Oil leaves a pump motor through one port and must reach a valve block fixed beside it.

- Both ports face the same way, with parallel axes 160 mm apart. The block's port face lies 145 mm further back than the motor's.
- Each port has a 30 mm thick flange with a socket for 40 mm pipe, 20 mm deep. The way through the flange is 30 mm.
- Flow is 390 L/min. The line must hold 350 bar if it is shut by mistake.
- Another pipe crosses above, 175 mm from the motor's port face.
- The motor shakes, and the line is exposed to rain and knocks.
- Required: 40 a year.

Motor and block are fixed to each other, so a rigid pipe will do and needs no room to flex. A single U-bend joins the two ports: its 80 mm centre-line radius is exactly half their distance, so no straight piece or second bend is needed between.

The tube is 40 × 5 mm in 304. Its 30 mm bore continues that of the flanges without a step. At 350 bar the wall carries 35 × 30 / (2 × 5) = 105 MPa on average, and 35 × (40² + 30²) / (40² − 30²) = 125 MPa at the bore, where it is highest. 304 yields at about 200 MPa, so the line holds.

The legs are 55 mm and 200 mm long. With 20 mm in the socket, the short one keeps 35 mm of straight pipe outside the flange, clear for welding. The bend's top lies 165 mm from the motor's port face, 10 mm under the crossing pipe.

CAD program (build123d, mm):

```python
"""Return pipe. z points out of the ports; the motor's port face is at z = 325, the block's at z = 180."""

from functools import cache
from build123d import *

FAR = 1
HEAD_END = 325
PORT_X = -20
PORT_Y = 42
PORT_FLANGE_T = 30
PORT_SOCKET = 20
OIL_D, OIL_WALL, OIL_BEND, OIL_REACH = 40, 5, 80, (520, 470)
BLOCK_Z = (80, 180)
BIG_Y = PORT_Y + 2 * OIL_BEND + PORT_Y
OIL_START, OIL_END = HEAD_END + PORT_FLANGE_T - PORT_SOCKET, BLOCK_Z[1] + PORT_FLANGE_T - PORT_SOCKET


def oil_pipe(side, reach):
    """From the motor's port on that side, round behind its head, to the valve block."""
    y0, y1 = side * PORT_Y, BIG_Y - side * PORT_Y
    with BuildPart() as part:
        with BuildLine(Plane.YZ.offset(PORT_X)) as path:
            Line((y0, OIL_START), (y0, reach - OIL_BEND))
            RadiusArc((y0, reach - OIL_BEND), (y0 + OIL_BEND, reach), OIL_BEND)
            if y1 - y0 > 2 * OIL_BEND:
                Line((y0 + OIL_BEND, reach), (y1 - OIL_BEND, reach))
            RadiusArc((y1 - OIL_BEND, reach), (y1, reach - OIL_BEND), OIL_BEND)
            Line((y1, reach - OIL_BEND), (y1, OIL_END))
        with BuildSketch(Plane((PORT_X, y0, OIL_START))):
            Circle(OIL_D / 2)
            Circle(OIL_D / 2 - OIL_WALL, mode=Mode.SUBTRACT)
        sweep(path=path.wire())
    return part.part


@cache
def make_return_pipe():
    return oil_pipe(FAR, OIL_REACH[1])


result = make_return_pipe()
```
